Eight small pistons hang by their heads in a drive plate and must go down with it. Something has to hold the heads in. Datum: the middle of the row, on the plate's upper face; y along the row, x across, z up (mm).

- Heads: 6 across, flush with the face, at 9 mm pitch from y -31.5 to 31.5. They must stay free to float sideways.
- The plate has M3 threads at y ±39.5. It ends at x -6 and y ±52.
- On the way down each seal drags its piston back with up to 4 N.
- The pistons are 4 mm across; any give shows up in the dose.
- At the top of the stroke a fixed cap stands beside the row from x 6, and a bar hangs 10 above the plate.
- 150 a year, one for each head.

A strip of 2 mm aluminium, 10 x 90 mm, lies over all eight heads. At 10 mm wide it covers each head with 2 mm to spare on both sides, and passes the fixed cap with 1 mm of room. Two M3 button screws beyond the outer pistons hold it, and stay under the bar.

The heads are flush with the plate, so the strip closes their recesses without clamping them, and the pistons still find their own centres.

Its weakness is bending. Taken as a beam resting on its two screws, with 8 x 4 N on it, it bows about 0.5 mm in the middle. That is 6 microlitres, less if the ends hold it flat. The bow comes at each change of direction, so the drive has to take it up before dosing.

The strip is cut by laser, tumbled and anodised.

The part in build123d (millimetres):

```python
"""Piston keeper. The plate's upper face, the brief's z = 0, lies at z = 90 here; x and y are the same."""

from build123d import *

CUT = Mode.SUBTRACT
X, Y, Z = (1, 0, 0), (0, 1, 0), (0, 0, 1)
SHEET = 2
DRIVE_Z = 80
DRIVE_T = 10
END_SCREWS = [(0, -39.5), (0, 39.5)]


def sketch_plane(axis, at):
    return {X: Plane.YZ.offset(at), Y: Plane.XZ.offset(-at), Z: Plane.XY.offset(at)}[axis]


def slabs(axis, a, b, places, w, h, r=0, mode=Mode.ADD):
    """Extrudes a rectangle at each place."""
    with BuildSketch(sketch_plane(axis, a)) as face:
        with Locations(*places):
            RectangleRounded(w, h, r) if r else Rectangle(w, h)
    extrude(face.sketch, b - a, dir=axis, mode=mode)


def rounds(axis, a, b, places, d, mode=Mode.ADD):
    """Extrudes a circle at each place."""
    with BuildSketch(sketch_plane(axis, a)) as face:
        with Locations(*places):
            Circle(d / 2)
    extrude(face.sketch, b - a, dir=axis, mode=mode)


def holes(axis, a, b, places, d):
    rounds(axis, a, b, places, d, CUT)


O = [(0, 0)]

z = DRIVE_Z + DRIVE_T
with BuildPart() as keeper:
    slabs(Z, z, z + SHEET, O, 10, 90, 2)
    holes(Z, z, z + SHEET, END_SCREWS, 3.4)

result = keeper.part
```
